Beneath a swinging arm hangs a thin sheet cover over a motor and belt. The cover's mouth needs a stiff border by which it is screwed to the arm.

Positions are from the table axis, sideways and backward.
- Arm underside: flat, 135 wide, from 69 ahead to 144 back, with 3 mm chamfers at the front corners. M4 threads at 53 either side, 5 ahead; and at 25 either side, 137.5 back.
- Cover: 1.52 steel, 125 wide, from 64 ahead to 130 back, welded underneath. Its bottom, 115 below the arm, has a 9 mm hole under each front thread.
- Keep open: a circle of 42.5 radius round the axis; a sliding motor plate with its adjusters, 57 either side, from 26 to 125 back; a setting-pin hole 47 to the side, 19.5 back.
- Load: about 1 kg of cover, swung 120° either way at 300°/s, with its centre of mass within 200 of the swing axis, and stopped over 8° at the ends.
- Drips outside; electrical contact through the screws.
- 200 a year.

A flat frame does the job, laser cut from 3.42 mm S235. It is over twice the cover's thickness, so it stays flat between four screws and welds readily to the sheet. The load is slight: 10 N of weight, and in a stop about 1 x 5.24² / (2 x 0.14) x 0.2 = 20 N on average, and twice that at the peak.

The outside follows the arm's edge, chamfers included, so no step shows. The opening has two widths. In front it is 46 either side, which clears the 42.5 circle and leaves land for the screws at 53. From 10 back it widens to 58, for the motor plate and the setting pin. It ends at 126, 1 mm behind the plate's furthest position. The inner corners have a 4 mm radius.

The rear screws lie behind the cover's back wall, where a key reaches them from outside. The front screws lie inside the cover, and go in, with a long key, through the holes in its bottom. The frame's own holes are 4.5, and the coating is masked round them for contact.

The model, in CadQuery:

```python
"""Lower cover rim."""

import cadquery as cq

CLEARANCE = {3: 3.4, 4: 4.5, 5: 5.5, 6: 6.6, 8: 9.0}
REACH = 160  # table axis back to the face of the stand; the arm ends 16 short of it
FLANGE_FACE = -16
ARM_W = 135
ARM_NOSE = 69
ARM_CORNER = 3
ARM_BACK = REACH + FLANGE_FACE
RIM_T = 3.42
RIM_OPENING = [(46, -56), (46, 10), (58, 10), (58, 126)]  # its right half
RIM_R = 4


def both(points):
    return [(s * u, v) for u, v in points for s in (1, -1)]


BELLY_FRONT_BOLTS, BELLY_REAR_BOLTS = both([(53, -5)]), both([(25, 137.5)])


def mirrored_outline(half):
    return half + [(-u, v) for u, v in half[::-1]]


RIM_OPENING_OUTLINE = mirrored_outline(RIM_OPENING)

opening = (
    cq.Workplane("XY")
    .polyline(RIM_OPENING_OUTLINE)
    .close()
    .extrude(-RIM_T)
    .edges("|Z")
    .fillet(RIM_R)
)

result = (
    cq.Workplane("XY", origin=(0, -ARM_NOSE, -RIM_T))
    .box(ARM_W, ARM_NOSE + ARM_BACK, RIM_T, centered=(True, False, False))
    .edges("|Z and <Y")
    .chamfer(ARM_CORNER)
    .cut(opening)
    .faces(">Z")
    .workplane(origin=(0, 0, 0))
    .pushPoints(BELLY_FRONT_BOLTS + BELLY_REAR_BOLTS)
    .hole(CLEARANCE[4])
)
```
